A service switch sits under a hatch in a robot's steel top plate. This part, below the plate, carries the hatch.
- Top plate: 4 mm steel. Its opening is 91.5 x 221.5 mm with corners cut off at about 14 mm.
- Hatch: 90 x 220 mm, 4 mm thick, flush with the plate. Two countersunk M4 x 8 screws hold it, on its long centre line, 98 mm either side of the middle.
- The switch's knob, 52 mm across, stands 7 mm below the plate's underside. A hand must reach in and turn it.
- Behind the hatch, a bracket of the side cover lies flat against the plate's underside. It begins 120 mm from the hatch's middle, and slides in from the side after the ring is welded.
- Someone may step on the hatch: 1 kN.
- 120 a year.

Hatch and top plate are equally thick, so a flat ring against the plate's underside sets the hatch flush by itself. It is laser cut from 4 mm S355 and welded on, then coated with the plate.

Outside it measures 106 x 236 mm, which leaves 7 mm beyond the opening for the weld. The rear end comes within 2 mm of the side cover's bracket, too close for a fillet, so only the long sides and the front end are welded. Its window is 82 x 180 mm. The long sides support the hatch by 4 mm each and still leave room for fingers round the knob. The ends are 20 mm deep under the hatch, because the screws go there.

Those M4 threads are cut straight in the ring: 4 mm gives almost six turns, and an M4 x 8 screw ends level with the underside. A step of 1 kN puts about 500 N on each long lip, 10 mm from the weld at the ring's outer edge. Over 180 mm of lip that is about 10 MPa.

The model, in CadQuery:

```python
"""Hatch frame."""

import cadquery as cq

HATCH = (90, 220)
HATCH_SCREW_Y = 98
HATCH_LAP = 8
HATCH_FRAME_T = 4
SIDES = (-1, 1)


def rounded_plate(width, height, radius):
    return (
        cq.Workplane("XY")
        .rect(width, height)
        .extrude(-HATCH_FRAME_T)
        .edges("|Z")
        .fillet(radius)
    )


window = rounded_plate(HATCH[0] - HATCH_LAP, 2 * HATCH_SCREW_Y - 2 * HATCH_LAP, 8)
holes = (
    cq.Workplane("XY")
    .pushPoints([(0, s * HATCH_SCREW_Y) for s in SIDES])
    .circle(4 / 2)
    .extrude(-HATCH_FRAME_T)
)

frame = (
    rounded_plate(HATCH[0] + 2 * HATCH_LAP, HATCH[1] + 2 * HATCH_LAP, 15)
    .cut(window)
    .cut(holes)
)

result = frame
```
